- Right hindwing of a flapping swallowtail, with the tail that gives the butterfly its name.
- Measured flat from the servo hub: x outboard, y forward, in mm.
- A 1.0 mm carbon rod is glued on top in a loop: (19, −4), (99, −46), (158, −95), (192, −158), (189, −213), (149, −259), (76, −265), (17, −214), (−6, −140), (−4, −70), (3, −20).
- Both rod ends enter a root plate at the hub, which is glued on the cloth.
- Nine lights and a small plug socket are glued on top, inside the loop.
- The tail may reach y −400. No rod supports it.
- Steady air pressure is 3 N/m²; a gust brings about 18.
- Cut edges stay exposed. 400 a year.

The loop already carries the panel's edge, all but the tail's, so within the loop the skin only has to be light and hold its outline. Ripstop polyester of 35 g/m² gives about 1.4 g for 0.04 m². Laser cutting seals the exposed edge.

The rim follows the loop 2 mm outside the rod's centre line. This leaves 1.5 mm of cloth beyond the rod for the glue. Near the hub the outline closes with short straight edges under the root plate.

The tail is part of the same panel, which avoids a seam. It ends in a round tip of 16 mm radius centred at (160, −314), so it reaches y −330. Fillets of 3 mm radius, where its sides leave the rim, keep a tear from starting in a sharp corner.

The tail does not stay flat. It runs about 65 mm past the rim as bare cloth, and the steady 3 N/m² is almost nine times the cloth's own weight of 0.34 N/m². It bends over and trails in flight, so no lift may be counted on from it. To stand flat it would need a stiffener down its middle, tied to the loop.

The model, in CadQuery:

```python
"""Right hindwing skin."""

import math
import cadquery as cq

UP = cq.Vector(0, 0, 1)
CLOTH_T = 0.1
KNEE, FORK = (8, 4), (8, 1)
SOCKETS = {  # where the arm starts, its heading, length and width, the rod's diameter and how deep it goes
    "edge": (KNEE, 66, 27, 3.2, 1.2, 12),
    "spar": (FORK, 39, 17.5, 3.6, 1.5, 13),
    "outer": (FORK, -25, 12.5, 3.2, 1.0, 8),
    "inner": (KNEE, -101, 24.5, 3.2, 1.0, 12),
}
LOOP_CURVE = [(99, -46), (158, -95), (192, -158), (189, -213), (149, -259), (76, -265), (17, -214), (-6, -140), (-4, -70)]
LOOP_MARGIN = 2
HIND_ROOT = [(4.5, -2.5), (12, -2.5)]
TAIL_BASE, TAIL_TIP, TAIL_R, TAIL_BLEND = [(155, -252), (116, -266)], (160, -314), 16, 3


def heading(angle):
    return cq.Vector(math.cos(math.radians(angle)), math.sin(math.radians(angle)), 0)


def mouth(name):
    start, angle, length = SOCKETS[name][:3]
    return cq.Vector(start) + heading(angle) * length


def socket_way(name):
    return heading(SOCKETS[name][1])


def loop_line():
    return cq.Edge.makeSpline(
        [mouth("outer"), *map(cq.Vector, LOOP_CURVE), mouth("inner")],
        tangents=[socket_way("outer"), socket_way("inner") * -1],
    )


def beside(line, u, margin):
    """The point that lies by margin to the left of a line."""
    return line.positionAt(u) + UP.cross(line.tangentAt(u)) * margin


def angle_of(direction):
    return math.degrees(math.atan2(direction.y, direction.x))


def blend(edge, start, end, inside, outside):
    """Where the blend between the rim and a side of the tail leaves the rim, its arc and its end on the tail."""
    out = UP.cross((end - start).normalized())
    for _ in range(50):
        u = (inside + outside) / 2
        if (beside(edge, u, TAIL_BLEND) - start).dot(out) < TAIL_BLEND:
            inside = u
        else:
            outside = u
    centre, on_rim = beside(edge, u, TAIL_BLEND), edge.positionAt(u)
    on_tail = centre - out * TAIL_BLEND
    middle = centre + ((on_rim - centre) + (on_tail - centre)).normalized() * TAIL_BLEND
    return edge.paramAt(u), cq.Edge.makeThreePointArc(on_rim, middle, on_tail), on_tail


line, tip = loop_line(), cq.Vector(TAIL_TIP)
rim = [beside(line, k / 24, LOOP_MARGIN) for k in range(25)]
bases = [cq.Vector(base) for base in TAIL_BASE]
flanks = []  # where each side of the tail runs into its round tip
for base, turn in zip(bases, (-1, 1)):
    flanks.append(tip + heading(angle_of(base - tip) + turn * math.degrees(math.acos(TAIL_R / (base - tip).Length))) * TAIL_R)

# the tail meets the rim on both sides of 0.52 of the rim's length
rim_line = cq.Edge.makeSpline(rim, tangents=[line.tangentAt(0), line.tangentAt(1)])
u_right, right_blend, right_foot = blend(rim_line, bases[0], flanks[0], 0.52, 0.4)
u_left, left_blend, left_foot = blend(rim_line, flanks[1], bases[1], 0.52, 0.65)

root = cq.Wire.makePolygon([rim[-1], *map(cq.Vector, HIND_ROOT), rim[0] - socket_way("outer") * 4, rim[0]])
outline = cq.Wire.assembleEdges(
    [
        rim_line.trim(rim_line.paramAt(0), u_right),
        right_blend,
        cq.Edge.makeLine(right_foot, flanks[0]),
        cq.Edge.makeTangentArc(flanks[0], flanks[0] - bases[0], flanks[1]),
        cq.Edge.makeLine(flanks[1], left_foot),
        left_blend,
        rim_line.trim(u_left, rim_line.paramAt(1)),
        *root.Edges(),
    ]
)
skin = cq.Workplane("XY").add(outline).toPending().extrude(-CLOTH_T)

result = skin
```
